Your part sits on top of a model helicopter's mast and holds the blade spindle. Datum: the point where mast and spindle axes cross; y runs along the spindle.

- Mast: 4 mm, upright, with a 2.03 mm cross hole along x at the datum.
- Spindle: barrel 7.5 mm in diameter to y = ±14.6, then 5 mm to ±17. The mast and the rods below pass through an upright window in the barrel, 4.4 mm wide and reaching to y = ±13.4. It rocks 2° each way on a 2 mm bolt through the mast's cross hole. Rubber rings, 5 mm bore and 2 mm cord, cushion it on the 5 mm parts.
- Two upright 2 mm rods at y = ±10.3 slide through your part and lean 1.5 mm along y. It must turn them with it. Their 3.8 mm lower sockets rise to 2 mm below the datum.

Keep within 10.5 mm of the mast along x, 18 mm along y and 14 mm below the datum. Peak torque is 0.75 N m at 2,800 rpm. The blades' pull stays in the spindle. 1,000 a year.

The hub passes torque and cushions the spindle, but doesn't carry the blades' pull, so 6061-T6 is strong enough. It is milled from above and below, and the spindle bore and bolt hole are reamed in a jig.

The bore is 8.5 mm. It leaves 0.5 mm round the barrel, which stops the rocking at about 2°, and squeezes the rubber rings by an eighth. The block is 14 mm high, with 2.75 mm over the bore.

At the bolt it is 13 mm wide, so that head and nut stay inside the 10.5 mm limit. The walls there are 2.25 mm; peak torque presses the bolt on them with 70 N, or 16 MPa.

Slots 2.1 mm wide and 5.2 mm long turn the rods but let them lean. Pockets from below, 7 mm deep, clear the sockets. Four blind 3 mm holes save weight.

CAD program (CadQuery, mm):

```python
"""Rotor hub. The spindle lies along y. The two upright rods pass through slots, which turn them; the waist makes room for the bolt's head and nut."""

from math import radians, tan
import cadquery as cq

SIDES = (-1, 1)
M2 = 2
LEAD_IN = 0.3
SLIP = 0.03
SHANK_HOLE = M2 + SLIP  # reamed for the bolt's plain shank
MAST_D = 4
HUB_HALF_W = 9.5
HUB_WAIST = 6.5
HUB_HALF_L = 17.5
HUB_H = 14
LINK_SLOT_Y = 10.3
HUB_CORE_X, HUB_CORE_Y, HUB_CORE_D = 6.9, 12.3, 3  # lightening holes in its underside
HUB_BORE = 8.5


def drilled(d, depth):
    """A blind hole that ends in the drill's point."""
    tip = depth + d / 2 / tan(radians(59))
    return (
        cq.Workplane("XZ")
        .polyline([(0, 0), (d / 2, 0), (d / 2, depth), (0, tip)])
        .close()
        .revolve(360, (0, 0, 0), (0, 1, 0))
    )


def pairs(xs, y):
    return [(x, side * y) for x in xs for side in SIDES]


side_line = [(HUB_WAIST, 8, 3.2), (HUB_HALF_W, 11, 1.5), (HUB_HALF_W, 13.5, 1.5), (5.8, HUB_HALF_L, 1)]
corners = (
    [(x, y) for x, y, r in side_line]
    + [(-x, y) for x, y, r in reversed(side_line)]
    + [(-x, -y) for x, y, r in side_line]
    + [(x, -y) for x, y, r in reversed(side_line)]
)
underside = cq.Workplane("XY", origin=(0, 0, -HUB_H / 2))

hub = (
    underside.polyline(corners).close().extrude(HUB_H)
    .faces("<Z").workplane(origin=(0, 0, 0)).hole(MAST_D)
    .faces("<Z").edges("%CIRCLE").chamfer(LEAD_IN)
    .faces("<Y").workplane(origin=(0, 0, 0)).hole(HUB_BORE)
    .faces("<Y or >Y").edges("%CIRCLE").chamfer(LEAD_IN)
)
for x, y, radius in side_line:
    hub = (
        hub.edges("|Z")
        .filter(lambda e: abs(abs(e.Center().x) - x) < 1e-3 and abs(abs(e.Center().y) - y) < 1e-3)
        .fillet(radius)
    )

link_slots = underside.pushPoints(pairs([0], LINK_SLOT_Y)).slot2D(5.2, M2 + 0.1, 90).extrude(HUB_H)
# room for the rods' lower sockets
sockets = (
    underside.pushPoints(pairs([0], LINK_SLOT_Y))
    .box(5.6, 7, HUB_H / 2, centered=(True, True, False))
    .edges("|Z").fillet(1.6)
)
shank_hole = cq.Workplane("YZ").circle(SHANK_HOLE / 2).extrude(HUB_WAIST, both=True)
hub = hub.cut(link_slots).cut(sockets).cut(shank_hole)

core = drilled(HUB_CORE_D, HUB_H - 2)
for x, y in pairs([-HUB_CORE_X, HUB_CORE_X], HUB_CORE_Y):
    hub = hub.cut(core.translate((x, y, -HUB_H / 2)))

result = hub
```
